Please design the outer ring of a small motor's rotor. It carries the magnets and closes their magnetic circuit. Heights are from the flat underside of the rotor's aluminium top, up positive.

- Fourteen arc magnets, 4.4 mm wide, 0.3 g each, are bonded inside it. Their backs lie on a 25.44 mm circle, and they reach from 0 down to -7.5.
- The aluminium top has a spigot of 26.15 mm diameter, from 0 up to 3.1, its lowest 0.5 mm tapered by 0.1 mm a side to lead it in, and below it a thin skirt, 25.44 mm outside, that reaches down to -1.2 between the magnets. The top must sit square and run true in the ring without screws.
- The motor's leads lie below, with their top at -10.3.

The rotor turns at up to 30,000 rpm, so each magnet pulls outward with about 36 N. The air is damp and dusty at times. Every gram on the rotor slows its response. 1,200 a year.

The magnetic return path calls for steel. Half of each magnet's flux runs sideways through the wall to its neighbour, and at 1.0 mm the steel already works near saturation. Less wall would leak more flux, and more would add mass at the worst radius. That gives 27.5 mm outside and 25.5 mm inside, with 0.03 mm a side for glue.

The magnets push outward against the ring, so speed presses them into their seat and doesn't peel them off.

The ring is 11 mm high, from -8.2 to 2.8. It covers the magnets with 0.7 mm to spare and stays about 2 mm above the leads. At the top a 26.1 mm seat, 2.8 mm deep, takes the spigot with 0.05 mm of interference. Its step at height 0 sets the top square.

I turn it from free-cutting steel tube. Bore and seat are cut in one chucking, so they share an axis. Nickel plating keeps off rust.

The model, in CadQuery:

```python
"""Flux ring. z = 0 is its lower edge; the brief's height 0 is the step, at z = 8.2.

RING_Z and BELL_Z are the heights of that edge and of the aluminium top's underside above the motor's mounting face.
"""

import cadquery as cq

RING_D, RING_BORE, RING_SEAT, RING_Z, RING_H, RING_BEVEL = 27.5, 25.5, 26.1, 6, 11, 0.4
BELL_Z = 14.2

out, bore, seat, step = RING_D / 2, RING_BORE / 2, RING_SEAT / 2, BELL_Z - RING_Z

# A half section (radius, z), revolved about z.
result = (
    cq.Workplane("XZ")
    .polyline([(bore, 0), (out - 0.3, 0), (out, 0.3), (out, RING_H - RING_BEVEL), (out - RING_BEVEL, RING_H), (seat, RING_H), (seat, step), (bore, step)])
    .close()
    .revolve(360, (0, 0), (0, 1))
)
```
